- Job: carries a palletizing robot on top of its steel pedestal. Datum: the robot's turning axis, on the upper face.
- Robot foot: eight M24 x 65 screws at x ±378, y ±240 and ±335. The foot and its washers take up 36 mm of their length.
- Two 20 mm locating pins stand at (−385, 288) and (385, −288).
- This whole pattern is turned 124° against the pedestal's sides.
- Below: a frame of square steel tubes, 1,240 mm over all, with legs of 140 at the corners, edge beams of 120, and two bearers of 120 centred 300 either side of the axis.
- A fitter must reach a cable clamp inside the robot's foot, 205 mm from the axis, from below. A lid of 330 mm closes the way, held by six M8 on a 300 circle.
- Load: 24 kN m overturning, 9.8 kN m about the axis. A crash onto the robot's end stops brings 32 kN m about the axis, or some 60 kN m overturning.
- Dusty hall; 1,000 a year.

The robot's foot needs a flat seat and strong threads, on a frame that welding will pull out of true. So the blank is flame cut from S355, 35 thick, and welded to the frame. The frame is stress relieved, and only then is the top milled to 30, tapped and reamed. Four of the eight M24 stand at the inner edge of the edge beams, 490 from the axis, and their drill and tap run on some 10 mm into the tube. The beams' inner weld is left out there and beside the pin holes, so that no tool meets it.

The thickness follows from the screws: 65 − 36 leaves 29 mm of M24 in the plate, 1.2 diameters, and nothing sticks out below. Overturning across the rows puts 24 x 0.335 / 0.68 = 12 kN on each outer screw, where 0.68 m² is the sum of the eight distances squared. With the arm over a corner it is some 14 kN. A crash onto the end stops brings 60 / 24 x 14 = 35 kN there, or a side load of 32 / (8 x 0.48) = 8 kN on each screw. An M24 of class 8.8 clamps with some 190 kN, so the joint neither opens nor slips.

The plate is 1,250 square, 5 more than the frame on each side, which gives the outer weld a ledge. A hole of 260 lets an arm through between the bearers. It leaves 16 mm of metal inside the lid's M8 threads, which are cut from below. The pin holes are reamed right through at 20.

CAD program (FreeCAD, mm):

```python
"""Top plate. The turning axis is x = y = 0. The underside is z = 0, and the upper face, the datum, is z = 30. X and Y run along the pedestal's sides."""

import math
import FreeCAD as App
import Part
from FreeCAD import Vector


class Bolts:
    """A screwed joint: thread, screw length, clamped thickness and places."""

    def __init__(self, size, length, grip, points):
        self.size = size
        self.length = length
        self.grip = grip
        self.points = points


def polar(r, angle):
    return r * math.cos(math.radians(angle)), r * math.sin(math.radians(angle))


def circle(d, count, start=0):
    return tuple(polar(d / 2, start + 360 * k / count) for k in range(count))


def grid(xs, ys):
    return tuple((x, y) for x in xs for y in ys)


PITCH = {3: 0.5, 4: 0.7, 5: 0.8, 6: 1, 8: 1.25, 10: 1.5, 12: 1.75, 16: 2, 20: 2.5, 24: 3}
A1 = 116
CELL_TURN = -8  # the pedestal's turn in degrees; A1 is that of the robot's foot
PEDESTAL_W = 1240
TOP_T = 30
HAND_HOLE = 260
HAND_LID_BOLTS = Bolts(8, 16, 3, circle(300, 6))
BASE_BOLTS = Bolts(24, 65, 36, grid((-378, 378), (-335, -240, 240, 335)))
BASE_PINS, PIN_D = ((-385, 288), (385, -288)), 20


def through(points, d):
    """Holes through the plate, down from the upper face in the frame of the robot's foot."""
    return [Part.makeCylinder(d / 2, TOP_T, Vector(x, y, -TOP_T)).transformed(TOP_FACE.toMatrix()) for x, y in points]


def tapped_for(bolts):
    """Blind threads up from the underside, with a deeper core hole."""
    pitch = PITCH[bolts.size]
    depth = math.ceil(bolts.length - bolts.grip + 2 * pitch)
    tools = []
    for x, y in bolts.points:
        thread = Part.makeCylinder(bolts.size / 2, depth, Vector(x, y, 0))
        core = Part.makeCylinder(bolts.size / 2 - pitch / 2, 2 * pitch, Vector(x, y, depth))
        tools.append(thread.fuse(core))
    return tools


TOP_FACE = App.Placement(Vector(0, 0, TOP_T), App.Rotation(Vector(0, 0, 1), A1 - CELL_TURN))
TOP_CUTS = through(BASE_BOLTS.points, BASE_BOLTS.size) + through(BASE_PINS, PIN_D)
HAND_LID_HOLES = tapped_for(HAND_LID_BOLTS)

width = PEDESTAL_W + 10
plate = Part.makeBox(width, width, TOP_T, Vector(-width / 2, -width / 2, 0))
plate = plate.makeFillet(12, [e for e in plate.Edges if e.BoundBox.ZLength > TOP_T / 2])
plate = plate.cut(Part.makeCylinder(HAND_HOLE / 2, TOP_T))
plate = plate.cut(TOP_CUTS + HAND_LID_HOLES)

result = plate
Part.show(result)
```
